A camera head on a robot pans endlessly, driven by a small motor beside its axis. This gear sits on the head's pivot.

- It meshes 1:1 with a pinion of module 1 and 28 teeth, 5 mm wide.
- The pivot's hollow end is 19 mm across, with two flats 17.4 mm apart, and 7.5 mm long. The gear is pushed on from the free end and bonded.
- At the inner end of those 7.5 mm lies a ball bearing. The gear must support its inner ring, 22.2 mm across, without touching the outer ring, which begins at 22.3 mm.
- A slip ring stands inside the pivot, so the middle must stay open.
- Torque is 1 N m, with peaks of 1.6 N m, at 15 rpm.
- The space is sealed, but may see condensation from −20 to +50 °C.
- One per robot, 150 robots a year.

Twenty-eight teeth of module 1 follow from the pinion. The peak tooth force is 1.6 / 0.014 = 114 N, and the gear turns only 15 times a minute, so it needs no hardening. Stainless 303 is easy to hob and does not rust from condensation.

The bore repeats the pivot's shape, 19.04 mm with flats at 17.44 mm. The flats carry the torque, and the 0.04 mm of play takes the adhesive, which only keeps the gear from sliding off. Under the teeth, 3.2 mm of metal remains at the round part of the bore.

The toothed part is 5 mm wide. A hub 22 mm across continues to 7.5 mm and bears on the bearing's inner ring. It clears the outer ring, which begins at 22.3 mm, by 0.15 mm all round. A hub of 22.4 mm would overlap that ring by 0.05 mm all round and rub on it.

The mouth on the hub's side is chamfered, by 1.1 mm at the flats, since that end goes onto the pivot first. The blank is turned, the teeth hobbed and the flats broached.

The model, in CadQuery:

```python
"""Pan gear."""

import math
import cadquery as cq

BOND = 0.02  # play on each side of a seat that takes retaining compound
MODULE = 1
BACKLASH = 0.08
PAN_TEETH = 28
PAN_WIDE = 5
PAN_GEAR_Z = 37.5
PAN_STUB, PAN_FLATS = 19, 17.4
PAN_BEARING_Z = 45


def polar(r, angle):
    return r * math.cos(math.radians(angle)), r * math.sin(math.radians(angle))


def double_d(d, flats, height):
    """A round with two flats that face along x."""
    flat_sides = cq.Workplane("XY").box(flats, 2 * d, height, centered=(True, True, False))
    return cq.Workplane("XY").circle(d / 2).extrude(height).intersect(flat_sides)


def gear_teeth(teeth, module=MODULE):
    """Involute teeth of 20 degrees pressure angle; one points along +x."""
    r = module * teeth / 2
    base, root, tip = r * math.cos(math.radians(20)), r - 1.25 * module, r + module

    def unrolled(at):
        return math.degrees(math.sqrt((at / base) ** 2 - 1) - math.acos(base / at))

    def half(at):
        return 90 / teeth - math.degrees(BACKLASH * module / 2 / r) + unrolled(r) - unrolled(max(at, base))

    profile = cq.Workplane("XY").moveTo(*polar(root, -half(root)))
    for k in range(teeth):
        a = 360 * k / teeth
        rise = [polar(at, a - half(at)) for at in (root, base, r, tip)]
        fall = [polar(at, a + half(at)) for at in (tip, r, base, root)]
        if k > 0:
            profile = profile.lineTo(*rise[0])
        profile = (
            profile.lineTo(*rise[1])
            .threePointArc(rise[2], rise[3])
            .lineTo(*fall[0])
            .threePointArc(fall[1], fall[2])
            .lineTo(*fall[3])
        )
    return profile.close()


def lead_in(d, z, size):
    """A 45 degree chamfer at the upper mouth z of a hole."""
    return (
        cq.Workplane("XZ")
        .polyline([(0, z), (d / 2 + size, z), (d / 2, z - size), (0, z - size)])
        .close()
        .revolve(360, (0, 0, 0), (0, 1, 0))
    )


def make_pan_gear():
    high = PAN_BEARING_Z - PAN_GEAR_Z
    gear = gear_teeth(PAN_TEETH).extrude(PAN_WIDE)
    # bears on the bearing's inner ring, clear of the outer one
    gear = gear.union(cq.Workplane("XY", origin=(0, 0, PAN_WIDE)).circle(22 / 2).extrude(high - PAN_WIDE))
    gear = gear.cut(double_d(PAN_STUB + 2 * BOND, PAN_FLATS + 2 * BOND, high))
    return gear.cut(lead_in(PAN_FLATS + 2 * BOND, high, 1.1))


result = make_pan_gear()
```
